- Spacer between a drone's lift motor and its propeller.
- Datum: the motor bell's top face, on the shaft's axis.
- The 10 mm shaft stands 18 mm above that face. It must also centre the propeller, by at least 5 mm of its 7 mm thick hub.
- Four M3 screws on a 20 mm circle pass through propeller and spacer into the bell.
- The propeller's hub is 32 mm in diameter.
- A leg clamp's top lies 4 mm below the datum, under the blades. The blades dip 0.6 mm below their seat there and must clear the clamp by at least 13 mm.
- Load: 100 N of thrust and 4 N·m of torque at peak, at up to 5,800 rpm.
- Outdoors, in rain.
- 240 a year.

The clearance asks for at least 13 − 4 + 0.6 = 9.6 mm of height, and the shaft's grip on the propeller allows at most 13 mm. At 12 mm the blades clear the clamp by 15 mm and the shaft still reaches 6 mm into the hub.

The torque puts 4 / 0.010 / 4 = 100 N on each screw, so little material is needed. The body is 34 mm across, to reach the hub's rim, but four flutes of 11 mm radius cut it to 16 mm between the screws. It weighs about 10 g; a plain disc with the same holes would weigh 26 g. The flutes leave 3 mm round the shaft and 1.2 mm beside the screw holes.

It is milled from 6061-T6, with flutes, bore and holes cut from one side so that they share one axis. Then it is turned over and faced to thickness.

CAD program (OpenSCAD, mm):

```openscad
// Propeller adapter.

$fn = 96;

CLEAR_3 = 3.4;  // clearance hole
MOTOR_SHAFT = 10;
ADAPTER_D = 34;
ADAPTER_HEIGHT = 12;
PROP_BOLTS = 20;
// the width across its four flutes, and their radius
ADAPTER_CORE = 16;
ADAPTER_FLUTE = 11;
FILLET = 1;
eps = 0.01;

// Four places on a bolt circle, at 45 degrees.
module ring(d) {
    for (k = [0:3])
        rotate(45 + 90 * k) translate([d / 2, 0]) children();
}

module hub_holes() {
    cylinder(d = MOTOR_SHAFT, h = ADAPTER_HEIGHT + 2 * eps);
    ring(PROP_BOLTS)
        cylinder(d = CLEAR_3, h = ADAPTER_HEIGHT + 2 * eps);
}

module plan() {
    offset(r = FILLET) offset(delta = -FILLET)
        difference() {
            circle(d = ADAPTER_D);
            for (a = [0:90:270])
                rotate(a)
                    translate([ADAPTER_CORE / 2 + ADAPTER_FLUTE, 0])
                        circle(r = ADAPTER_FLUTE);
        }
}

difference() {
    linear_extrude(ADAPTER_HEIGHT) plan();
    translate([0, 0, -eps]) hub_holes();
}
```
